A desktop drawing machine weighing under 4 kg stands on two identical cross members, one at the front and one at the rear, and 600 are needed a year. Measured from the member's middle, two side beams 20 mm wide stand on it at ±180 mm, on the rear member with a 50 mm long riser against the inside of each, and rubber feet 15 mm high are screwed under it with M4 at ±164 mm. The beams' undersides lie 35 mm above the table. M5 screws enter its front face at ±180 mm on one member and ±144 mm on the other, where the rear face also takes a controller plate with M5 at -25 and +70.5 mm and should hold two thin motor leads. Someone may lean on a corner with 100 N. The room is dry.

The feet and beams leave exactly 20 mm of height, and screws arrive from below, in front and behind at different places on the two members. A 20 × 20 slotted profile in 6063-T6 answers all of that without a drilled hole: each face has a slot with a 6.2 mm mouth for sliding nuts, so one piece serves front and rear. The rear slot also holds the leads.

It is sawn to 380 mm, which brings its ends flush with the outer faces of beams 20 mm wide at ±180. The beams stand only 16 mm outside the feet, so a 100 N lean bends the bar with just 100 × 16 = 1,600 N mm. Black anodising protects the surface. Nothing is machined after the saw cut.

The part in OpenSCAD (millimetres):

```openscad
// Crossbar.

$fn = 96;

PROFILE = 20;
PROFILE_R = 1.5;
SLOT_MOUTH = 6.2;
SLOT_LIP = 1.6;
SLOT_WIDE = 11;
SLOT_SIDE = 3.4;
SLOT_FLOOR = 5.6;
SLOT_DEEP = 6.1;
CORE_D = 4.2;  // core size of M5
SPAN = 360;  // between the side beams' middles
CROSSBAR_L = SPAN + PROFILE;
eps = 0.01;

// T-slot that opens at y = 0 and deepens along +y
module slot() {
    half = [
        [SLOT_MOUTH / 2, -eps],
        [SLOT_MOUTH / 2, SLOT_LIP],
        [SLOT_WIDE / 2, SLOT_LIP],
        [SLOT_WIDE / 2, SLOT_SIDE],
        [SLOT_FLOOR / 2, SLOT_DEEP]
    ];
    polygon(concat(half, [for (i = [len(half) - 1 : -1 : 0]) [-half[i][0], half[i][1]]]));
}

// 20 wide and 20 high, with a T-slot in each side
module profile_section() {
    difference() {
        offset(r = PROFILE_R)
            square(PROFILE - 2 * PROFILE_R, center = true);
        for (a = [0 : 90 : 270])
            rotate(a)
                translate([0, -PROFILE / 2])
                    slot();
        circle(d = CORE_D);
    }
}

linear_extrude(height = CROSSBAR_L, center = true)
    profile_section();
```
